- Carries motor torque to the hollow reducer that rolls a robot's forearm, while another shaft turns inside it.
- Datum: rear face of the teeth, positive toward the reducer.
- Pinion: 27 teeth, module 2, from 2 to 18, centre distance 92 mm. Ratio: 65 to 27.
- Support bearing: 55 × 72 × 9 mm, from 36 to 45; its outer ring slides in the housing.
- Reducer input: 50 mm bore from 142 to 164.5, with a keyway for a 5 × 5 × 10 mm key.
- Inner shaft: 33.9 mm, right through. Its bearing, 42 mm outside and 7 wide, sits in the rear end, with a 2 mm spring behind it that pushes this part toward the reducer.
- Peak torque 32 N m, reversing, at 1,375 rpm in oil.
- Annual need: 1,000.

Gear and hollow shaft are one piece, which saves a joint round a bore that the inner shaft already fills. It is turned from thick tube of 16MnCr5, hobbed with stock on the flanks, case-hardened and ground on the bearing seat, the front journal and the bore of the rear recess. The teeth run at 9.4 m/s, so they are then honed to grade 6, which takes off the stock and what hardening has warped.

The 65 teeth measure 134 mm over the tips. A 38 mm bore leaves 2 mm all round the inner shaft.

The support bearing's inner ring is pressed against a 59 mm shoulder, and a groove beside it takes a circlip. Since its outer ring slides, the spring can hold the wheel's shoulder at 142 mm against the reducer. The rear recess is 9 mm deep, for bearing and spring together.

The front journal has a 3 mm deep keyseat, which leaves 3 mm of wall over the bore. At 32 N m the key carries 32/0.025 = 1.3 kN, or about 65 MPa on the 2 mm that stands proud.

CAD program (CadQuery, mm):

```python
"""Roll wheel."""

import math
import cadquery as cq

EDGE = 0.4  # chamfer on turned and cut edges
SLIP = 0.04  # a spigot or shaft is so much under its bore
BEARING_FIT = 0.01  # interference of a pressed bearing ring, and play of one that slides; no bearing has both rings pressed

KEY_W, KEY_L, KEY_SEAT, KEY_R = 5, 10, 3, 1.5  # DIN 6885 B 5 x 5 x 10, square-ended, so that its whole length bears
BACKLASH = 0.05  # off each finished tooth, so 0.1 in a mesh
MODULE, COUNT, TEETH_END = 2, 65, 18
CORE = MODULE * (COUNT - 3.5)
SPRING_ROOM = 2
CIRCLIP = (52, 62, 2)  # DIN 471 55 x 2: it holds the bearing's pressed inner ring against the roll wheel's shoulder
# (diameter, z where it ends)
OUTSIDE = ((CORE, TEETH_END), (59, 36), (55 + BEARING_FIT, 45), (CIRCLIP[0], 47.15), (54.8, 142), (50 - SLIP, 164))
INSIDE = ((42 + BEARING_FIT, 7 + SPRING_ROOM), (38, 164))
ROLL_KEY = 153


def polar(radius, angle):
    return radius * math.cos(math.radians(angle)), radius * math.sin(math.radians(angle))


def stairs(steps, side):
    """The (radius, z) line of a stepped outside (side 1) or bore (side -1), every proud corner chamfered."""
    line, z0 = [], 0
    for k, (d, z1) in enumerate(steps):
        for z, other, way in ((z0, k - 1, 1), (z1, k + 1, -1)):
            proud = not 0 <= other < len(steps) or side * (d - steps[other][0]) > 0
            line += [(d / 2 - side * EDGE, z), (d / 2, z + way * EDGE)][::way] if proud else [(d / 2, z)]
        z0 = z1
    return line


def flank():
    """(radius, angle from the middle of the gap) up one hobbed flank: the trochoid of the hob's tip, then the involute."""
    m, r, pressure = MODULE, MODULE * COUNT / 2, math.radians(20)
    tip, half = 0.25 * m, math.pi * m / 4 + BACKLASH / 2
    line = []
    for a in map(math.radians, (90, 60, 42, 30, 23)):
        u = half - m * math.tan(pressure) - tip / math.cos(pressure) + tip * math.cos(a)
        v = m + tip * math.sin(a)
        x = v / math.tan(a)
        line.append((math.hypot(x, r - v), math.atan2(x, r - v) + (u - x) / r))
    low, involute = max(line[-1][0] + 0.25 * m, r * math.cos(pressure) + 0.1 * m), lambda a: math.tan(a) - a
    for k in range(6):
        radius = low + (r + m - low) * k / 5
        line.append((radius, half / r + involute(math.acos(r * math.cos(pressure) / radius)) - involute(pressure)))
    return [(radius, math.degrees(angle)) for radius, angle in line]


def hob():
    side, step = flank(), 360 / COUNT
    rim = cq.Workplane("XY").moveTo(*polar(*side[0]))
    for k in range(COUNT):
        up = [polar(r, k * step + a) for r, a in side]
        down = [polar(r, (k + 1) * step - a) for r, a in side[::-1]]
        rim = rim.spline(up[1:], includeCurrent=True).lineTo(*down[0]).spline(down[1:], includeCurrent=True)
        if k < COUNT - 1:
            rim = rim.lineTo(*polar(side[0][0], (k + 1) * step + side[0][1]))
    return rim.close().circle(CORE / 2 - 1).extrude(TEETH_END)


blank = (
    cq.Workplane("XZ")
    .polyline(stairs(OUTSIDE, 1) + stairs(INSIDE, -1)[::-1])
    .close()
    .revolve(360, (0, 0), (0, 1))
)

keyseat = (
    cq.Workplane("YZ", origin=(50 / 2 - KEY_SEAT, 0, ROLL_KEY))
    .rect(KEY_W, KEY_L + 2 * KEY_R)
    .extrude(KEY_W)
    .edges("|X")
    .fillet(KEY_R)
)

result = blank.cut(keyseat).union(hob())
```
